- Gives a lamp arm's pivot a steady drag, so that the arm stays where it is left.
- It lies between a 12 mm square tube and a painted steel plate; the gap is 1 mm. At the lamp's base, where the tube is slid in between two plates of one bracket, it is 1.2 mm a side before painting, and the nuts draw it shut.
- The tube's wall is 0.8 mm thick with a 6.2 mm hole. Behind it, from 1 mm below the tube's face, a nylon plug has a hole of 5.93 mm that narrows to 5.82 mm at the tube's middle. A second washer comes from the other side, 12 mm away.
- An M4 screw passes through.
- The washer must not turn on the tube, and must not fall off while the tube is slid between the plates.
- Pressed with 210 N, or up to 420 N at some pivots. Drag wanted: at least 0.15 Nm a face at 210 N.
- 320,000 a year.

The drag has to arise at the plate and nowhere else, so the washer is fixed to the tube by a spigot 4 mm long. It measures 5.94 mm at its tip, passes the wall freely and presses into the plug. Two of them leave 4 mm between their tips.

I mould it in PA6, which runs dry on paint. The flange is 12 mm across, as wide as the tube, and 1 mm thick. A 0.5 mm chamfer leads it in between the plates and leaves a rubbing face 11 mm across. At a friction of 0.2 and a mean radius of 4.1 mm, 210 N gives 0.17 Nm. The pressure is 2.6 MPa, and 5.2 at 420 N.

The bore grows from 4.1 to 4.2 mm, which clears the screw and lets the core pin out.

The part in CadQuery (millimetres):

```python
"""Friction washer. Its spigot is pressed through the tube's wall into the plug, and its chamfer leads it between the plates."""

import math
import cadquery as cq

BAR = 12
WASHER = 1
PIVOT_HOLE = 4.3
SPIGOT_D = 6
SPIGOT_L = 4


def peg(d, z0, z1, draft=0.5):
    """A boss or core pin that is d across at z0 and widens toward z1."""
    return (
        cq.Workplane("XZ")
        .polyline([(0, z0), (d / 2, z0), (d / 2 + abs(z1 - z0) * math.tan(math.radians(draft)), z1), (0, z1)])
        .close()
        .revolve(360, (0, 0, 0), (0, 1, 0))
    )


washer = (
    cq.Workplane("XY")
    .circle(BAR / 2)
    .extrude(WASHER)
    .faces(">Z")
    .edges()
    .chamfer(0.5)
    .union(peg(SPIGOT_D - 0.06, -SPIGOT_L, 0))
    .faces("<Z")
    .edges()
    .chamfer(0.3)
    .cut(peg(PIVOT_HOLE - 0.2, -SPIGOT_L, WASHER))
)

result = washer
```
